- Shuts the case of a slide-in battery and keeps its thumb latch off the soft cell.
- Datum: middle of the case's nose at rim height; y to the rear, z up.
- Case: opening x ±10.4, y 0.7 to 49.1. Each side wall, 0.7 thick, has windows 3.4 long at y 7.8, 26.8 and 45.8, from z -1.8 to -0.88.
- A roof rail passes 0.15 above the rim.
- Cell: 20 wide, y 5.6 to 47.6, z -0.8 to -8.8, long edges rounded R2. It may swell.
- Connector in the nose: 6.4 wide, top at z -1.5, in a notch open to the rim.
- Charging lamp below (-6, 2.7); it must be visible.
- Charging board, upright across the nose: x ±10.2, y 3.6 to 4.4, top at z -1.0.
- Latch tongue: its end, y 48.5, rests with its top at z -11.1 and rises under about 4 N of thumb. Stop it within 1.4.
- Volume: 200,000.

The roof rail leaves no room above the rim, so the lid lies inside the opening, flush and 0.8 mm thick, with 0.05 mm of clearance all round.

It snaps in and needs no screws. A lip along each side carries three barbs, which reach 0.45 mm into the case's windows. The lips are 0.65 mm thick and fit beside the cell's rounded edges, so they take no room from it. Polypropylene bends into place without cracking, and the lid is moulded without slides.

A post behind the cell reaches down to z -9.7. The latch tongue meets it after rising 1.4 mm, about 0.9 mm short of the cell's underside. The post has a U-shaped plan, which stiffens it at little mass.

A tab at the nose shuts the notch above the connector, and a 1.2 mm hole shows the charging lamp.

The model, in build123d:

```python
"""Battery lid. The brief's datum lies at (0, -16.3, 25.5) here; the axes run the same way."""

import math
from build123d import *

WALL = 0.9
DRAFT = 0.7  # degrees
GAP = 0.1
FLOOR = 13.6  # underside of the battery bay's floor
BAY = FLOOR + WALL
PACK_X = 11.1
PACK_Y = (-16.3, 33.5)
PACK_Z = (BAY + GAP, 25.5)
PACK_WALL = 0.7
LID_T = 0.8
LID_Z = PACK_Z[1] - LID_T
LID_BARBS, LID_BARB = (-8.5, 10.5, 29.5), (3, 0.45, 0.6)  # y of each pair; length, depth, height
LATCH_Y = (19, 32.2)
LATCH_TOP = 14.4
LATCH_LIFT = 6
PLUG = (6.4, 3.6, 4)
PLUG_Z = 22
BOARD_T = 0.8
CHARGE_Y = PACK_Y[0] + PLUG[1] + BOARD_T
CHARGE_LAMP = (-6, 3.3)


def lean(height, degrees=DRAFT):
    return height * math.tan(math.radians(degrees))


def both(half):
    """An outline that is symmetric in x, from its +x half."""
    return [*half, *((-p[0], *p[1:]) for p in reversed(half))]


def outline(points, plane=Plane.XY):
    """A polygon on a plane; a third number rounds that corner."""
    with BuildSketch(plane) as sketch:
        Polygon(*[p[:2] for p in points], align=None)
        for p in points:
            if len(p) > 2:
                fillet(sketch.vertices().sort_by_distance((*p[:2], 0))[0], p[2])
    return sketch.sketch.face()


def rectangle(x0, x1, y0, y1, r=0):
    return [(x, y, r)[:3 if r else 2] for x, y in ((x0, y0), (x1, y0), (x1, y1), (x0, y1))]


def upright(points, root, tip, draft=DRAFT):
    """A plan outline drawn from the height root to the height tip, narrowing by its draft."""
    way = 1 if tip > root else -1
    face = outline([(p[0], way * p[1], *p[2:]) for p in points], Plane((0, 0, root), (1, 0, 0), (0, 0, way)))
    return Solid.extrude_taper(face, (0, 0, tip - root), draft) if draft else Solid.extrude(face, (0, 0, tip - root))


def rib(x0, x1, y0, y1, root, tip, draft=DRAFT):
    return upright(rectangle(x0, x1, y0, y1), root, tip, draft)


def along(points, y0, y1):
    """A front outline (x, z) drawn along y."""
    return Solid.extrude(outline(points, Plane.XZ.offset(-y0)), (0, y1 - y0, 0))


def peg(root, tip, d, tip_d=None):
    """A round boss or core pin from root to tip; with draft unless the tip's diameter is given."""
    way = Vector(tip) - Vector(root)
    plane = Plane(root, z_dir=way)
    tip_d = d - 2 * lean(way.length) if tip_d is None else tip_d
    return Solid.make_cylinder(d / 2, way.length, plane) if tip_d == d else Solid.make_cone(d / 2, tip_d / 2, way.length, plane)


def post(at, root, tip, d, tip_d=None):
    return peg((*at[:2], root), (*at[:2], tip), d, tip_d)


def pair(*shapes):
    """Features of the +x side together with their mirror images."""
    return [*shapes, *(s.mirror(Plane.YZ) for s in shapes)]


def pack_plan(inset=0):
    return rectangle(-PACK_X + inset, PACK_X - inset, PACK_Y[0] + inset, PACK_Y[1] - inset, 1 - inset)


(length, depth, high), edge, top, (root, end) = LID_BARB, PACK_X - PACK_WALL - 0.05, PACK_Z[1], LATCH_Y
lip_z, rear, tab = LID_Z - GAP - high, PACK_Y[1] - PACK_WALL - 0.15, PLUG[0] / 2
stop = LATCH_TOP + lean(end - root, LATCH_LIFT)
barb = [(edge - GAP, LID_Z - GAP), (edge + 0.05 + depth, LID_Z - GAP), (edge + 0.05 + depth, LID_Z - 0.25), (edge, lip_z), (edge - GAP, lip_z)]
with BuildPart() as lid:
    add(upright(pack_plan(PACK_WALL + 0.05), LID_Z, top, 0))
    # A lip along each side, with barbs that snap into the tray's windows
    add(pair(rib(edge - 0.65, edge, CHARGE_Y + 1.1, rear - 0.3, LID_Z, lip_z, 0), *(along(barb, y - length / 2, y + length / 2) for y in LID_BARBS)))
    # A tab that shuts the socket's notch, and a hole over the charging lamp
    add(rib(-tab, tab, PACK_Y[0], PACK_Y[0] + 1, top, PLUG_Z + PLUG[2] / 2 + GAP, 0))
    add(post((CHARGE_LAMP[0], CHARGE_Y - BOARD_T - 0.9), LID_Z, top, 1.2, 1.2), mode=Mode.SUBTRACT)
    # A post behind the cell, which the latch meets a millimetre short of the pouch
    add(upright(both([(4, end - 0.8), (4, rear), (3.2, rear), (3.2, end + 0.05)]), LID_Z, stop, 0.55))

result = lid.part
```
